This piece closes the fan end of a pump's motor and holds the rear bearing. Positions are in mm from the frame's end face, plus toward the fan.
- Frame: bore 166 H7, 6 deep; three M8 threads on radius 98, at the top and every 120°.
- Bearing 6206 (62 × 16) from 1 to 17, free to slide, with a wave washer 2 high behind it. Radial load about 300 N, axial 110 N.
- Outside the bearing, a lip seal 28 × 47 × 7.
- The winding reaches to 7, between radii 42 and 77.
- The fan's back is at 34.
- A sheet cowl, inner radius 109.5, surrounds the piece from −10.5 and is held by three M4 screws at 6, in line with the M8 threads. Cooling air leaves through its mouth, where a 12 mm finger must not reach the fan.
- 3,000 a year, in a splashed room.

The bearing must be true to the frame's bore, so its seat and the 166 mm spigot are turned in one chucking, to within 0.03 mm. Grey iron suits this: it is cheap to sand cast, stiff and easy to bore.

The shield is a dish with walls of about 6 mm. It bulges outward over the winding and ends at 28, which leaves 6 mm to the fan. The hub's seat is 20 mm deep, for bearing and washer, with the lip seal's seat behind.

Three lugs, 14 mm thick, take the M8 bolts. Their tips are turned to radius 109.5 to centre the cowl and are tapped M4 for its screws, so the cowl needs no brackets.

Between the lugs stand 45 ribs, 5 mm thick, at 7° steps. They part the cowl's mouth into openings at most 9 mm wide, which stop the finger while air still passes. They draw with the mould, so they add no core.

The model, in FreeCAD:

```python
"""Rear shield."""

import math
import FreeCAD as App
import Part
from FreeCAD import Vector

FOOT_ALONG = 140
SPIGOT_PLAY = 0.04
CAST_FILLET, LEAD_IN = 3, 0.5
CLEAR = {4: 4.5, 5: 5.5, 6: 6.6, 8: 9, 10: 11}
REAR_BEARING = (30, 62, 16, 9.5, 9)                               # 6206-2Z
LIP_SEAL = (28, 47, 7)                                            # DIN 3760
FRAME_X, FRAME_L = FOOT_ALONG / 2, 214
COLLAR_R = 93
REGISTER_D, REGISTER_L = 166, 5                                   # H7 seats of the shields
BOLT_ANGLES, BOLT_R = (0, 120, 240), 98
RIB_TIP = 18
FIN_R = 107
REAR_X = FRAME_X + FRAME_L / 2
LUG_SEAT_R, LUG_SEAT_DEEP = 89.5, 1.5                             # turned seats of the shield bolts
SHIELD_WALL = 6
REAR_BORE = 42
REAR_LUG_L = 14
REAR_L = 28
REAR_HUB_R = 38
REAR_HUB_END = -1
REAR_SEAT = 19
GUARD_ANGLES, GUARD_T, GUARD_L, REAR_LUG_ROOT = range(11, 110, 7), 5, 6, 23   # ribs from each lug to the next
COWL_R = 110.5
COWL_T = 1
COWL_SCREW_X = 183
AFT = Vector(1, 0, 0)


def polar(angle, r, side=0):
    """y and z of a place r from the axis, and side across that radius."""
    a = math.radians(angle)
    return -r * math.sin(a) + side * math.cos(a), r * math.cos(a) + side * math.sin(a)


def outline(points, place):
    """A wire through corners (u, v) or (u, v, radius), which place(u, v) puts in space."""
    corners = [place(*p[:2]) for p in points]
    runs = []
    for i, p in enumerate(points):
        corner = corners[i]
        if len(p) > 2:
            back = (corners[i - 1] - corner).normalize()
            ahead = (corners[(i + 1) % len(corners)] - corner).normalize()
            half = back.getAngle(ahead) / 2
            reach = p[2] / math.tan(half)
            middle = corner + (back + ahead).normalize() * (p[2] / math.sin(half) - p[2])
            runs.append((corner + back * reach, middle, corner + ahead * reach))
        else:
            runs.append((corner,))
    edges = []
    for run, following in zip(runs, runs[1:] + runs[:1]):
        if len(run) > 1:
            edges.append(Part.Arc(*run).toShape())
        edges.append(Part.LineSegment(run[-1], following[0]).toShape())
    return Part.Wire(edges)


def turn_x(points):
    """Revolves corners (x, r) about the x axis."""
    return Part.Face(outline(points, lambda x, r: Vector(x, r, 0))).revolve(Vector(0, 0, 0), AFT, 360)


def spigot(d, end, shoulder, play=SPIGOT_PLAY):
    """Corners (x, r) of a centring spigot, from its chamfered end to its shoulder."""
    r, way = (d - play) / 2, math.copysign(1, shoulder - end)
    return [(end, r - LEAD_IN), (end + way * LEAD_IN, r), (shoulder, r)]


def seat(d, mouth, floor, lead=LEAD_IN):
    """Corners (x, r) of a bored seat, from its chamfered mouth to its floor."""
    return [(mouth, d / 2 + LEAD_IN), (mouth + math.copysign(lead, floor - mouth), d / 2), (floor, d / 2)]


def to_axis(profile):
    return [(profile[0][0], 0), *profile, (profile[-1][0], 0)]


def lug(angle, root_r, root, tip_r, tip, length, radius=2.5, taper=1.5):
    """A bolt lug of tapered section, drafted along x from x = 0."""
    lean = (tip - root) / 2 / (tip_r - root_r)

    def section(x, inset):
        near, far = root_r + inset, tip_r - inset
        near_half, far_half = [root / 2 + lean * (r - root_r) - inset * math.hypot(1, lean) for r in (near, far)]
        return outline([polar(angle, near, -near_half), polar(angle, near, near_half),
                        (*polar(angle, far, far_half), radius - inset), (*polar(angle, far, -far_half), radius - inset)],
                       lambda y, z: Vector(x, y, z))

    return Part.makeLoft([section(0, 0), section(length, length * math.tan(math.radians(taper)))], True, True)


REAR_BEARING_SEAT = [*seat(REAR_BEARING[1], REAR_HUB_END, REAR_SEAT), (REAR_SEAT, REAR_BORE / 2), (REAR_L - LIP_SEAL[2], REAR_BORE / 2)]
REAR_LIP_SEAT = seat(LIP_SEAL[1], REAR_L, REAR_L - LIP_SEAL[2], 1)
SHIELD_HOLLOW_R = REGISTER_D / 2 - 4


def lug_seats(x, way):
    """The ring that turns the seats of the shield bolts' heads at x."""
    return turn_x([(x, LUG_SEAT_R), (x, 2 * BOLT_R), (x + 3 * way, 2 * BOLT_R), (x + 3 * way, LUG_SEAT_R)])


def shared_edges(shape, a, b):
    """The edges of shape where solids a and b meet, without those in their common face at x = 0."""
    edges = []
    for e in shape.Edges:
        middle = e.valueAt((e.FirstParameter + e.LastParameter) / 2)
        if middle.x > 0.001 and a.isInside(middle, 0.001, True) and b.isInside(middle, 0.001, True):
            edges.append(e)
    return edges


def rear_shield_body():
    """Dished, with three lugs that also carry the cowl, before it is bored and drilled."""
    dish = REAR_L - 4
    rib = lug(0, COLLAR_R - 4, GUARD_T, FIN_R, GUARD_T, GUARD_L, radius=1.5)
    turned = turn_x(to_axis([*spigot(REGISTER_D, -REGISTER_L, 0), (0, COLLAR_R), (7, COLLAR_R - 0.3, 4), (dish - 2, SHIELD_HOLLOW_R - 4, 10),
                             (dish, REAR_HUB_R, 3), (REAR_L, REAR_HUB_R - 4)]))
    shield = turned
    for angle in BOLT_ANGLES:
        bolt_lug = lug(angle, SHIELD_HOLLOW_R - 4, REAR_LUG_ROOT, COWL_R + 1.5, RIB_TIP, REAR_LUG_L + LUG_SEAT_DEEP)
        shield = shield.fuse(bolt_lug).removeSplitter()
        shield = shield.makeFillet(CAST_FILLET, shared_edges(shield, turned, bolt_lug))
    # A comb of ribs all round parts the cowl's mouth into openings of 8, which keep fingers from the fan
    ribs = [rib.rotated(Vector(0, 0, 0), AFT, angle + step) for angle in BOLT_ANGLES for step in GUARD_ANGLES]
    shield = shield.multiFuse(ribs).removeSplitter()
    hollow = turn_x(to_axis([(-REGISTER_L, SHIELD_HOLLOW_R), (dish - 2 - SHIELD_WALL, SHIELD_HOLLOW_R - 1, 12), (dish - SHIELD_WALL, REAR_HUB_R + 0.7, 3),
                             (REAR_HUB_END, REAR_HUB_R)]))
    return shield.cut(hollow)


shield = rear_shield_body()
shield = shield.cut(turn_x(to_axis(REAR_BEARING_SEAT + REAR_LIP_SEAT[::-1])))
shield = shield.cut(lug_seats(REAR_LUG_L, 1))
shield = shield.common(Part.makeCylinder(COWL_R - COWL_T, REGISTER_L + REAR_L, Vector(-REGISTER_L, 0, 0), AFT))
for angle in BOLT_ANGLES:
    shield = shield.cut(Part.makeCylinder(CLEAR[8] / 2, REAR_LUG_L, Vector(0, *polar(angle, BOLT_R)), AFT))
    shield = shield.cut(Part.makeCylinder(4 / 2, COWL_R - BOLT_R, Vector(COWL_SCREW_X - REAR_X, *polar(angle, COWL_R)),
                                          Vector(0, *polar(angle, -1))))

result = shield.removeSplitter().mirror(Vector(0, 0, 0), Vector(0, 1, 0))
Part.show(result)
```
